The lower end of a pleated filter element needs closing, so that unfiltered resist cannot slip past the pleats. Feed comes down a central tube and must leave through your piece into the bowl below.

Four things end flush on it, all HDPE or HDPE-backed:
- a cage, 42 mm outside and 39.4 mm bore
- the pleat pack inside it
- a core, 15 mm bore
- the central tube, 8 mm outside and 6 mm bore

Take that common end face as datum. All four must be held concentric and sealed over their whole ends. Ribs in the bowl leave a 45 mm circle, and the bowl's floor curves up underneath, so go no more than 3 mm below the datum.

Up to 0.34 MPa acts between feed and filtrate. PGMEA, ethyl lactate and cyclohexanone are present. One per filter, 3,000 filters a year.

Sealing every pleat's end is the main task. An HDPE cap can have its face melted and the parts pressed in, which seals pleats, cage, core and tube in one step without glue. It is injection moulded.

The cap is a dish with a 2 mm floor. A 3 mm high rim, 42.4 mm inside, surrounds the cage and holds the melt. A 14.6 mm ring enters the core and a 5.9 mm stub enters the central tube, both 2 mm high, so the sleeves are centred before the melt sets.

The stub has a 4.2 mm hole that leads the feed down into the bowl. The outside is 44.6 mm, growing to 44.75 mm at the rim, which passes inside the bowl's ribs. The lower edge is rounded to 0.8 mm.

The part in FreeCAD (millimetres):

```python
"""Bottom cap. A dish with a rim round the cage, a pilot in the core and a stub in the dip tube.

z = 0 is the underside; the datum, where the four parts end, is at z = CAP_T.
"""

import FreeCAD as App
import Part
from FreeCAD import Vector

WELD_PLAY = 0.4
PASSAGE_D = 4.2
CAGE_D = 42
CORE_BORE = 15
DIP_BORE = 6
CAP_D, CAP_T, CAP_RIM, PILOT_H = 44.6, 2, 3, 2


def half_section(*corners):
    """The section of a round piece, from (diameter, z)."""
    points = [Vector(d / 2, 0, z) for d, z in corners]
    return Part.Face(Part.makePolygon(points + points[:1]))


rim, pilot, stub = CAGE_D + WELD_PLAY, CORE_BORE - WELD_PLAY, DIP_BORE - 0.1
axis = Vector(0, 0, 1)

dish = half_section((PASSAGE_D - 0.1, 0), (CAP_D, 0), (CAP_D + 0.15, CAP_T + CAP_RIM), (rim + 0.1, CAP_T + CAP_RIM), (rim, CAP_T),
                    (stub, CAP_T), (stub - 0.1, CAP_T + PILOT_H), (PASSAGE_D, CAP_T + PILOT_H)).revolve(Vector(), axis, 360)
bottom_edge = [e for e in dish.Edges if isinstance(e.Curve, Part.Circle) and abs(e.Curve.Radius - CAP_D / 2) < 1e-4]
dish = dish.makeFillet(0.8, bottom_edge)

pilot_ring = half_section((pilot - 3, CAP_T), (pilot, CAP_T), (pilot - 0.2, CAP_T + PILOT_H),
                          (pilot - 2.4, CAP_T + PILOT_H)).revolve(Vector(), axis, 360)

result = dish.fuse(pilot_ring).removeSplitter()
Part.show(result)
```
